Four of these, one for each finger, hinge the fingers of a robot hand to its palm. Datum: the palm's lower face and the knuckle pin; mm.
- Pin 1.5 across and 14 long, 0.775 above the face, held fast by this part.
- The finger's own eye, 6.9 wide, turns on the pin's middle, with a 0.5 wire loop on each side of it.
- Two M1.6 screws, 4.475 behind the pin at ±5. Their heads stop the finger at 90°, and nothing else may touch before.
- A flat sensor film, 6 wide, is stuck on the underside, with its terminals about 10 behind the pin.
- A cover plate begins 13 to 17 behind the pin.
- Palm and finger butt in the plane of the pin's axis. Each has a recess there for the curls, 1.8 deep and up to 2.5 above the face.
- At the stop the pin pulls 35 N along and 18 N across.
- 100,000 bends, dry indoor air, 20 pieces a year.

The pin has to be gripped close to the palm face, where a plastic wall would be too thin, so a curled metal leaf holds it. I use half-hard brass, 0.76 mm thick, laser-cut and curled.

The leaf is 15 mm wide and ends 10 mm behind the pin, short of the cover plate and long enough for the film's terminals. Its front is a fork: two curls 3.35 mm wide with 8.3 mm between them. That gap takes the 6.9 mm eye and leaves 0.7 mm on each side for the wire. The 1.55 mm eyes are pinched on the pin once it is in.

The edge beside the curls is set 1.83 mm back from the pin, enough for 100° of curl, so the screw heads meet first. The fork's roots have a 0.6 mm radius against fatigue.

The model, in FreeCAD:

```python
"""Knuckle leaf. The palm's lower face is at z = -17; the pin runs along y at x = 0, z = -16.225, and the leaf lies behind it, toward -x."""

import math
import FreeCAD as App
import Part
from FreeCAD import Vector

DEPTH = 17
CURL = 90  # the travel of each joint of a digit, from stop to stop
STRIP_W = 15
STRIP_T = 0.76
FORK_EYE, WRAP = 1.55, 280  # the bore of the curls, and how far they go round: a fork is pinched on the pin
FORK_GAP = 8.3  # the two wire loops lie between tongue and fork, as washers
PIN_Z, STRIP_Z = FORK_EYE / 2 - DEPTH, -DEPTH - STRIP_T
STOP_HEAD, STOP_HEAD_H, STOP_EDGE = 3, 1.6, 0.16  # the head of a stop screw, ISO 4762 M1.6, and its chamfer
HINGE_SCREW_X = (PIN_Z - STRIP_Z + STOP_HEAD_H - STOP_EDGE) * math.tan(math.radians(CURL / 2)) + STOP_HEAD / 2  # from the pin to a stop screw
HINGE_SCREW_Y = 5
NOTCH_CURL, NOTCH_R = CURL + 10, 0.6  # the curl that the notches of a digit's strips leave room for, and the radius at the root of each tongue and fork
LEAF_L = 10  # the leaves at both ends of a finger's strip
CORNER_R = 1
M1_6_CLEAR = 1.8


def notch_x(angle):
    """From a pin to the edge of its notches: there the faces of two strips meet, at angle."""
    return (PIN_Z - STRIP_Z) * math.tan(math.radians(angle / 2))


def upright_edges(shape, x):
    """The edges through the thickness of the leaf, at x."""
    return [e for e in shape.Edges if abs(e.Length - STRIP_T) < 1e-5 and abs(e.CenterOfMass.x - x) < 1e-5]


# From and to in y, of the curls at the joint: forks on the leaf before it
tabs = [(-STRIP_W / 2, -FORK_GAP / 2), (FORK_GAP / 2, STRIP_W / 2)]

# The leaf, whose tabs reach to the pin
near = -notch_x(NOTCH_CURL)
leaf = Part.makeBox(LEAF_L, STRIP_W, STRIP_T, Vector(-LEAF_L, -STRIP_W / 2, STRIP_Z))
leaf = leaf.cut(Part.makeBox(1 - near, FORK_GAP, STRIP_T + 2, Vector(near, -FORK_GAP / 2, STRIP_Z - 1)))
leaf = leaf.makeFillet(CORNER_R, upright_edges(leaf, -LEAF_L))
leaf = leaf.makeFillet(NOTCH_R, upright_edges(leaf, near))

for side in (1, -1):
    leaf = leaf.cut(Part.makeCylinder(M1_6_CLEAR / 2, STRIP_T + 2, Vector(-HINGE_SCREW_X, side * HINGE_SCREW_Y, STRIP_Z - 1)))

# The curls round the pin
curls = []
for low, high in tabs:
    profile = Part.Face(Part.makePolygon([
        Vector(0, low, STRIP_Z),
        Vector(0, high, STRIP_Z),
        Vector(0, high, STRIP_Z + STRIP_T),
        Vector(0, low, STRIP_Z + STRIP_T),
        Vector(0, low, STRIP_Z),
    ]))
    curls.append(profile.revolve(Vector(0, 0, PIN_Z), Vector(0, -1, 0), WRAP))

result = leaf.multiFuse(curls).removeSplitter()
Part.show(result)
```
